Ten prosthetic hands a year each need this outer segment of the middle finger, which bends 0 to 80° on the inner one and presses on what is held. Taking the joint axis as datum, the inner segment offers a tongue 9 mm wide with an 8.8 mm journal 1.6 mm long on each side, and a 6 × 2 mm soft spring bar along the axis that this segment must grip at one end. The tongue's end is round, 8 mm in radius, but from 4 mm to the back of the axis it runs on to a flat nose 10.3 mm ahead, which must stop this segment at 0°. A 0.55 mm braided line arrives 5 mm to the palm side of the axis, from a guide that ends 9 mm behind it, and is tied here; it pulls up to 49 N in closing and 155 N if the motor stalls. The fingertip must stay within 40 mm of the axis, face the palm, and take 5 N.

There is no third moving joint, so the segment is bent for good: its pad centre lies 23 mm ahead of the axis and 16.5 mm toward the palm, and meets the object with the pad.

A fork 16.8 mm wide takes the tongue in a 9.8 mm slot. Grooves 9.2 mm wide run on the journals and leave 2 mm of cheek outside them. One cheek has a flat key 0.2 mm thinner than the spring bar, to squeeze it; the other has a 6.8 mm bore where the bar's end turns freely. The end of the slot is the open stop.

The line enters over a lip with a 1.2 mm round, on which it turns some 80° with the joint shut. The lip starts 9 mm ahead of the axis, which leaves the whole round. At 8 mm the slot would cut off its front, and some 40° of the turn would go over a sharp edge, which would fray the line. The line is knotted round a 3.2 mm bar across a 4.5 mm pocket. With built-in ends, stall gives it 155 × 4.5 / 8 = 87 N mm, or 27 MPa, along the layers.

PLA, printed on its fork with the fingertip up. It needs a brim and support, as the fork's round ends touch the bed on only about 2 × 1 mm each and the tip leans out 62° from upright. A shallow nail is for looks.

The part in FreeCAD (millimetres):

```python
"""Middle finger outer."""

import math
import FreeCAD as App
import Part
from FreeCAD import Vector

PLAY = 0.4  # a side, between prints that move
LEAD_IN = 0.6  # at the mouths of seats and pockets
THIN_LINE = 0.55
D, TONGUE = 17, 9
LAST, PAD, TIP_R = (17.5, -6), (23, -16.5), 7
BEND = 80
NOSE = 1.8
NAIL, NAIL_DEPTH = (10, 8), 0.3
BAR_W, BAR_T = 6, 2
BAR_GRIP = (0.2, -0.2)
BAR_SEAT = 1.9
BAR_ROOM = 6.8
JOURNAL_D, JOURNAL_L, JOURNAL_PLAY, END_PLAY = 8.8, 1.6, 0.2, 0.3  # greased hollow journals round the bars bear the tendons' pull
MIDDLE_LEVER = 5
LIP_R = 1.2
TIE_POCKET, TIE_BAR = (9, 4.5), 3.2
TIE_HOLE = 2


def oval(half, up, down, n, count):
    """A closed section in the YZ plane, through count points. n: 2 is an ellipse, 4 is nearly square."""
    turns = [math.radians(k - 90) for k in range(361)]
    power = lambda v: math.copysign(abs(v) ** (2 / n), v)
    fine = [Vector(0, half * power(math.cos(t)), (up if math.sin(t) > 0 else down) * power(math.sin(t))) for t in turns]
    run = [0]
    for a, b in zip(fine, fine[1:]):
        run.append(run[-1] + (b - a).Length)
    points, i = [], 0
    for k in range(count):
        s = run[-1] * k / count
        while run[i + 1] <= s:
            i += 1
        points.append(fine[i] + (fine[i + 1] - fine[i]) * ((s - run[i]) / (run[i + 1] - run[i])))
    curve = Part.BSplineCurve()
    curve.interpolate(Points=points, PeriodicFlag=True, Parameters=[float(k) for k in range(count + 1)])
    return Part.Wire([curve.toShape()])


def even(rows, count):
    """Rows at even steps, on curves that pass through the given ones and never overshoot them."""
    steps = [math.dist(a[:4], b[:4]) for a, b in zip(rows, rows[1:])]
    rates = [[(v - u) / h for u, v in zip(a, b)] for a, b, h in zip(rows, rows[1:], steps)]
    slopes = [rates[0], *([2 * p * q / (p + q) if p * q > 0 else 0 for p, q in zip(a, b)] for a, b in zip(rates, rates[1:])), rates[-1]]
    for i in range(count):
        s, k = i * sum(steps) / (count - 1), 0
        while k < len(steps) - 1 and s > steps[k]:
            s, k = s - steps[k], k + 1
        t, h = s / steps[k], steps[k]
        yield [(1 + 2 * t) * (1 - t) ** 2 * a + t * (1 - t) ** 2 * h * p + t * t * (3 - 2 * t) * b + t * t * (t - 1) * h * q for a, b, p, q in zip(rows[k], rows[k + 1], slopes[k], slopes[k + 1])]


def place(x, y, z, tilt=0):
    """A frame at that point, tilted about the Y axis."""
    return App.Placement(Vector(x, y, z), App.Rotation(Vector(0, 1, 0), tilt))


def skin(rows, around=12, along=12):
    """A smooth solid through rows of x, y, z, half width, height up, height down, fullness and tilt."""
    sections = []
    for x, y, z, half, up, down, n, tilt in even(rows, along):
        section = oval(half, up, down, n, around)
        section.Placement = place(x, y, z, tilt)
        sections.append(section)
    return Part.makeLoft(sections, True, False, False, 8)


def outline(points, half, radii=None):
    """A polygon in the XZ plane with rounded corners, extruded by half to each side; radii go by the corner's number."""
    points = [Vector(x, -half, z) for x, z in points]
    corners = [[p] for p in points]
    for k, radius in (radii or {}).items():
        p = points[k]
        u = (points[k - 1] - p).normalize()
        v = (points[(k + 1) % len(points)] - p).normalize()
        angle = u.getAngle(v) / 2
        reach = radius / math.tan(angle)
        middle = (u + v).normalize() * (radius / math.sin(angle) - radius)
        corners[k] = [p + u * reach, p + middle, p + v * reach]
    edges = []
    for k, corner in enumerate(corners):
        edges.append(Part.makeLine(corners[k - 1][-1], corner[0]))
        if len(corner) == 3:
            edges.append(Part.Arc(*corner).toShape())
    return Part.Face(Part.Wire(edges)).extrude(Vector(0, 2 * half, 0))


def rounded_box(length, width, height, radius, z):
    """A box on the Z axis that starts at z, with rounded upright edges."""
    box = Part.makeBox(length, width, height, Vector(-length / 2, -width / 2, z))
    return box.makeFillet(radius, [e for e in box.Edges if e.BoundBox.ZLength > height / 2])


def lead_in(width, height, y, way, length=LEAD_IN + 0.2):
    """A funnel that widens from a rectangle at y; way is 1 toward +y and -1 toward -y."""
    wires = []
    for ahead in (0, length):
        spread = ahead * math.tan(math.radians(35))
        w, h, v = width / 2 + spread, height / 2 + spread, y + way * ahead
        wires.append(Part.makePolygon([Vector(-w, v, -h), Vector(w, v, -h), Vector(w, v, h), Vector(-w, v, h), Vector(-w, v, -h)]))
    return Part.makeLoft(wires, True, True)


def journal_groove(d, half):
    """It is open toward -x."""
    w = d / 2 + JOURNAL_PLAY
    arc = Part.Arc(Vector(0, -half, w), Vector(w, -half, 0), Vector(0, -half, -w)).toShape()
    lines = Part.makePolygon([Vector(0, -half, -w), Vector(-20, -half, -w), Vector(-20, -half, w), Vector(0, -half, w)])
    return Part.Face(Part.Wire([arc, *lines.Edges])).extrude(Vector(0, 2 * half, 0))


def fork_seat(d, tongue, half):
    """What a joint takes out of a fork whose outer faces lie at -half and half: the journals' grooves, the bar's key in the near cheek, and room for its free end in the far one."""
    floor = tongue / 2 + JOURNAL_L + END_PLAY
    width, height = BAR_W + BAR_GRIP[0], BAR_T + BAR_GRIP[1]
    return [journal_groove(d, floor),
            Part.makeCylinder(BAR_ROOM / 2, half + 1, Vector(0, 0, 0), Vector(0, 1, 0)),
            Part.makeBox(width, half + 1, height, Vector(-width / 2, -half - 1, -height / 2)),
            lead_in(width, height, 0.3 - half, -1),
            lead_in(width, height, -floor - 0.3, 1)]


r, tip_r, (lx, lz), (px, pz) = D / 2, TIP_R, LAST, PAD
nose, fork = r + NOSE, max(r - 0.1, TONGUE / 2 + JOURNAL_L + END_PLAY + BAR_SEAT)
slope, droop = math.degrees(math.atan2(-lz, lx - 4)), math.degrees(math.atan2(lz - pz, px - lx))
rows = [(-r - 1, 0, fork, r - 0.1, 0), (0, 0, fork, r - 0.1, 0), (lx * 0.55, lz * 0.35, (r + tip_r) / 2, (r + tip_r) / 2 - 0.4, slope * 0.8),
        (lx, lz, tip_r + 0.7, tip_r + 0.5, (slope + droop) / 2), (px, pz, tip_r, tip_r - 0.3, droop)]
for angle in (30, 55, 76):
    ahead, size = tip_r * 1.05 * math.sin(math.radians(angle)), math.cos(math.radians(angle))
    rows.append((px + ahead * math.cos(math.radians(droop)), pz - ahead * math.sin(math.radians(droop)), tip_r * size, (tip_r - 0.3) * size, droop))
form = skin([(x, 0, z, half, high, high, 2.7 if x <= 0 else 2.3 if x < lx else 2.1, tilt) for x, z, half, high, tilt in rows], along=20)
tip = place(px, 0, pz, droop)

# nail
nail = rounded_box(*NAIL, tip_r + 1, 3.2, 1.5).transformed(tip.toMatrix())
nail = nail.cut(form.translated(tip.Rotation.multVec(Vector(0, 0, -NAIL_DEPTH))))
segment = form.cut(nail)

# round ends of the fork
segment = segment.cut(outline([(0, r + 2), (0.5 - r, 2.2), (0.5 - r, -2.2), (0, -r - 2), (-20, -r - 2), (-20, r + 2)], 12, {1: 4, 2: 4}))

# slot for the tongue, straight and bent; its end is the open stop
half = TONGUE / 2 + PLAY
room = r + PLAY + 0.2
slot = outline([(-20, 0), (r, 0), (nose, 3.2), (nose, 20), (-20, 20)], half)
slot = slot.multiFuse([
    Part.makeCylinder(r, 2 * half, Vector(0, -half, 0), Vector(0, 1, 0)),
    Part.makeBox(30, 2 * half, 2 * room, Vector(-30, -half, -room)).rotated(Vector(0, 0, 0), Vector(0, -1, 0), BEND),
    Part.makeBox(20, 2 * half, 40, Vector(-20, -half, -20)),
]).removeSplitter()
segment = segment.cut(slot)

for seat in fork_seat(JOURNAL_D, TONGUE, fork):
    segment = segment.cut(seat)

# pocket and bar where the tendon is tied, on the palm side
tie_frame = place(lx, 0, lz, math.degrees(math.atan2(-lz, lx - 6))) * place(2.5, 0, 2.2 - tip_r)
pocket = rounded_box(*TIE_POCKET, 12, 1.5, 2.8 - 12)
pocket = pocket.cut(Part.makeCylinder(TIE_BAR / 2, 10, Vector(0, -5, 0), Vector(0, 1, 0)))
segment = segment.cut(pocket.transformed(tie_frame.toMatrix()))

# the tendon's way to that pocket, with a round lip
a = Vector(r + 0.5, 0, -MIDDLE_LEVER - THIN_LINE / 2)  # so far ahead that the tongue's slot leaves the lip's whole round
b = tie_frame.multVec(Vector(-3, 0, 0))
frame, run = place(a.x, a.y, a.z, math.degrees(math.atan2(a.z - b.z, b.x - a.x))), (b - a).Length
tendon = outline([(-3, TIE_HOLE), (run, TIE_HOLE), (run, 0), (0, 0), (0, -6), (-3, -6)], TIE_HOLE / 2, {3: LIP_R})
segment = segment.cut(tendon.transformed(frame.toMatrix()))

result = segment
Part.show(result)
```
